- Holds a gearmotor in the back of a robot joint. Motor and plate must come out together from behind, without opening the joint.
- Motor, from its front face: pilot 19 mm across and 2 mm high; four M3 threads on a 26 mm circle, 6 mm deep. The body is 32 mm across, but 42 mm further back. Behind that sits an encoder 30 mm wide, which reaches 30 mm from the axis on one side, midway between two of the M3 threads.
- Joint: a recess 55 mm across and 3 mm deep. Its floor is a ring from 33 to 55 mm, which may be tapped where needed. Inside 33 mm there is 4 mm of room above the floor.
- The motor's shaft must line up with a shaft in the joint.
- Load: about 1 N·m of torque, and a motor of 0.4 kg overhanging by 120 mm.
- 2 a year, indoors.

The plate needs two sets of screws that face opposite ways. Four M3 screws go in from the joint's side and hold the motor; their 3 mm heads fit the 4 mm of room. Four M2.5 screws go in from behind and hold the plate to the joint. Taking out those four frees motor and plate together.

I put the M2.5 screws on a 49 mm circle. Their 4.5 mm heads then lie outside the motor's 42 mm rear part, so a straight driver passes it, and 1.5 mm of metal remains outside each hole. Each hole is in line with an M3 hole, so 45 degrees from the encoder's middle. The driver passes the encoder too: the screw's axis runs 2.3 mm beside it.

The plate fills the recess's 3 mm depth. It is turned from 7075, with the 19 mm bore and the 54.97 mm outside cut in one setting, because these two diameters line up the motor with the joint. The screw holes have clearance and don't locate anything. A chromate coat finishes it.

The part in build123d (millimetres):

```python
"""Large motor plate. The motor's front face is z = -2, the recess's floor z = 1."""

from collections import namedtuple
from dataclasses import dataclass
from build123d import *

Metric = namedtuple("Metric", "pitch core clear head key")  # ISO 261 coarse threads, ISO 273 holes, ISO 4762 heads
M = {1.6: Metric(0.35, 1.25, 1.8, 3, 1.5), 2: Metric(0.4, 1.6, 2.4, 3.8, 1.5), 2.5: Metric(0.45, 2.05, 2.9, 4.5, 2),
     3: Metric(0.5, 2.5, 3.4, 5.5, 2.5), 4: Metric(0.7, 3.3, 4.5, 7, 3), 5: Metric(0.8, 4.2, 5.5, 8.5, 4),
     8: Metric(1.25, 6.8, 9, 13, 6)}
FIT = 0.03
EDGE = 0.3  # lead-in chamfer
Bearing = namedtuple("Bearing", "bore od width grams")
Gear = namedtuple("Gear", "size ratio rated peak od width pcd holes cup pitch_d boss boss_t bore boss_pcd boss_holes hub hub_h shaft key grams")
Motor = namedtuple("Motor", "d watts amps ratio gearhead can detent_d detent holds encoder pilot shaft pcd screw screw_l screws grams")
SPIGOT_H = 2
SKIRT = 0.9
RING_FIT = 0.14
APRON = 1
LANE_R = 0.8
BEARING_Z = 11.3
LOCK_T = 3
WIPER_ROOM = 1.7
BARREL_WALL = 1.7
CAP_T = 3
PLATE_T, PLATE_SCREWS = 3, 4
WASHER_SEAT = 2
GRIP_T = 0.1
WASHER_GAP = 0.5  # between the cup washer's spigot and the input bearing; the sizes round it scatter by 0.25 at most
WAVE_NOSE = 0.2  # the wave generator is shut in between the shaft's shoulder and the end shim
END_SHIM = 0.6
HOLDER_T = 7
HEADER_D = 3


@dataclass(frozen=True)
class JointSize:
    name: str
    drum: float
    length: float  # mounting face to output face
    mount_pcd: float
    spigot: float
    link_pcd: float
    pilot: float
    cap_pcd: float  # two screws keep the cap on while no link is fitted, and clock the link
    cap_screw: float
    spline_z: float
    plate: float
    motor_clock: float  # the plate's screws lie clear of the encoder's socket
    clamp_screws: int
    ring_pins: int
    lug: float  # degrees
    magnet_beyond: float  # degrees beyond the travel: the nearer switch then trips within 2.5 degrees of the end, and stays on up to the stop
    bearing: Bearing
    input_bearing: Bearing
    cap_bearing: Bearing
    gear: Gear
    motor: Motor

    flange = property(lambda j: j.drum - 1)
    land = property(lambda j: j.bearing.bore + 3)  # where the seal runs: hard anodised 50 um, and polished to size
    clamp_pcd = property(lambda j: j.drum - 6)
    ring = property(lambda j: j.drum - RING_FIT - 2 * SKIRT)
    lane = property(lambda j: j.ring - 2 * APRON)
    lug_tip = property(lambda j: j.lane - 2 * LANE_R - 0.2)
    bearing_top = property(lambda j: BEARING_Z + 2 * j.bearing.width)
    hub_top = property(lambda j: j.bearing_top + LOCK_T)
    relief_top = property(lambda j: j.bearing_top - EDGE)
    shim = property(lambda j: (j.room - 0.2, j.bearing.od - 0.4))  # bore and outside
    barrel = property(lambda j: j.bearing.bore - 2 * BARREL_WALL)
    room = property(lambda j: j.bearing.od - 2.5)
    web_z = property(lambda j: j.hub_top + WIPER_ROOM)
    header_z = property(lambda j: j.web_z - HEADER_D / 2 - 0.1)
    floor_z = property(lambda j: j.spline_z - j.gear.cup - GRIP_T)
    boss_top = property(lambda j: j.floor_z + GRIP_T + j.gear.boss_t)
    spline_top = property(lambda j: j.spline_z + j.gear.width)
    drum_top = property(lambda j: j.length - CAP_T)
    input_z = property(lambda j: j.floor_z - WASHER_SEAT - WASHER_GAP - j.input_bearing.width)
    wave_z = property(lambda j: j.spline_z - j.gear.hub_h)
    boss_z = property(lambda j: j.spline_top + WAVE_NOSE + END_SHIM)  # the underside of the cap's bearing
    recess = property(lambda j: j.motor.pcd + M[j.motor.screw].head + 1.5)  # over the motor's screws
    plate_pcd = property(lambda j: j.plate - 6)
    through_spline = property(lambda j: j.link_pcd == j.gear.pcd)  # the link's screws also hold the circular spline
    encoder_z = property(lambda j: -SPIGOT_H - j.motor.gearhead - j.motor.can - j.motor.detent)
    board_x = property(lambda j: j.drum / 2 + HOLDER_T / 2)


LARGE = JointSize(
    "Large", drum=82, length=48, mount_pcd=65, spigot=57, link_pcd=62, pilot=54, cap_pcd=74.5, cap_screw=2, spline_z=36.5,
    plate=55, motor_clock=25, clamp_screws=10, ring_pins=3, lug=9, magnet_beyond=9,
    bearing=Bearing(55, 68, 7, grams=50), input_bearing=Bearing(8, 16, 5, grams=4), cap_bearing=Bearing(9, 14, 3, grams=1.3),
    gear=Gear(size=20, ratio=160, rated=52, peak=120, od=70, width=7.5, pcd=62, holes=12, cup=21.3, pitch_d=50.8, boss=32, boss_t=4.3, bore=16,
              boss_pcd=24, boss_holes=8, hub=20.9, hub_h=10, shaft=9, key=3, grams=(130, 56, 84)),
    motor=Motor(d=32, watts=20, amps=1.0, ratio=66, gearhead=36, can=52, detent_d=42, detent=14, holds=5, encoder=18, pilot=19, shaft=6,
                pcd=26, screw=3, screw_l=8, screws=4, grams=390))


def broken(corners):
    """The points of an outline; a corner given as (x, y, c) is chamfered by c."""
    points = []
    for before, corner, after in zip(corners[-1:] + corners, corners, corners[1:] + corners[:1]):
        here = Vector(*corner[:2])
        ends = [here + (Vector(*p[:2]) - here).normalized() * corner[2] for p in (before, after)] if corner[2:] else [here]
        points += [(round(p.X, 4), round(p.Y, 4)) for p in ends]
    return points


def outline(corners, plane=Plane.XZ):
    """A sketch through these corners; on XZ it is the half section of a turned piece."""
    with BuildSketch(plane, mode=Mode.PRIVATE) as sketch:
        with BuildLine():
            Polyline(*broken(corners), close=True)
        make_face()
    return sketch.sketch


def ring_section(bore, od, low, high, edge=0):
    return [(r, z, edge) if edge else (r, z) for r, z in ((bore / 2, low), (od / 2, low), (od / 2, high), (bore / 2, high))]


def motor_plate_section(j):
    return ring_section(j.motor.pilot, j.plate - FIT, -SPIGOT_H, PLATE_T - SPIGOT_H, EDGE)


j = LARGE

with BuildPart() as plate:
    revolve(outline(motor_plate_section(j)), Axis.Z)
    with PolarLocations(j.motor.pcd / 2, j.motor.screws):
        Hole(M[j.motor.screw].clear / 2)
    with PolarLocations(j.plate_pcd / 2, PLATE_SCREWS):
        Hole(M[2.5].clear / 2)

result = plate.part
```
